Ozone is blown into a closed chamber through one wall fitting, and air is drawn back out of a duct through another of the same kind, so 40 are needed a year. The walls are stainless, 2.5 mm thick at the chamber and 2 mm at the duct. Behind each wall a hose fitting with an M10 x 1 male thread, 8 mm long, has to screw in. On the chamber side, vials up to 52 mm wide turn past the fitting: they sweep a circle of 186 mm radius, its centre 218 mm from the wall and 83 mm to the side of the fitting. The joint with the wall must be airtight and easy to wipe, and ozone and chlorine cleaners reach it. Pressure is only a few hundred pascals.

Ozone attacks many plastics and plain steel, so I turn it from 316, which also welds to the wall. A 16 mm tail goes through the wall and stands 13.5 mm or more behind it. It holds the M10 x 1 thread, 10 mm deep, with 3 mm of metal round it, and the fitting's 8 mm go fully in.

Inside, a 30 mm flange, 5 mm thick, lies on the wall and covers the hole. The 24 mm body tapers to 16 mm at its mouth. It ends 32 mm from the wall, and the near edge of its mouth stays 14.5 mm clear of the vials. A 4 mm bore runs right through. The bore and mouth are turned in one chucking, the tail and thread in a second.

The model, in CadQuery:

```python
"""Ozone nozzle."""

import cadquery as cq

NOZZLE_TAIL = 16
NOZZLE = [(0, -16), (NOZZLE_TAIL / 2 - 0.5, -16), (NOZZLE_TAIL / 2, -15.5), (NOZZLE_TAIL / 2, 0), (15, 0), (15, 5), (12, 6), (12, 26), (8, 32), (0, 32)]
NOZZLE_BORE, NOZZLE_M = 4, 10  # M10 x 1 for the hose fitting

nozzle = (
    cq.Workplane("XZ")
    .polyline(NOZZLE)
    .close()
    .revolve(360, (0, 0, 0), (0, 1, 0))
    .faces(">Z")
    .workplane()
    .hole(NOZZLE_BORE)
)
for d, depth in ((NOZZLE_M, 10), (NOZZLE_M - 1, 13)):
    nozzle = nozzle.faces("<Z").workplane().hole(d, depth)

result = nozzle
```
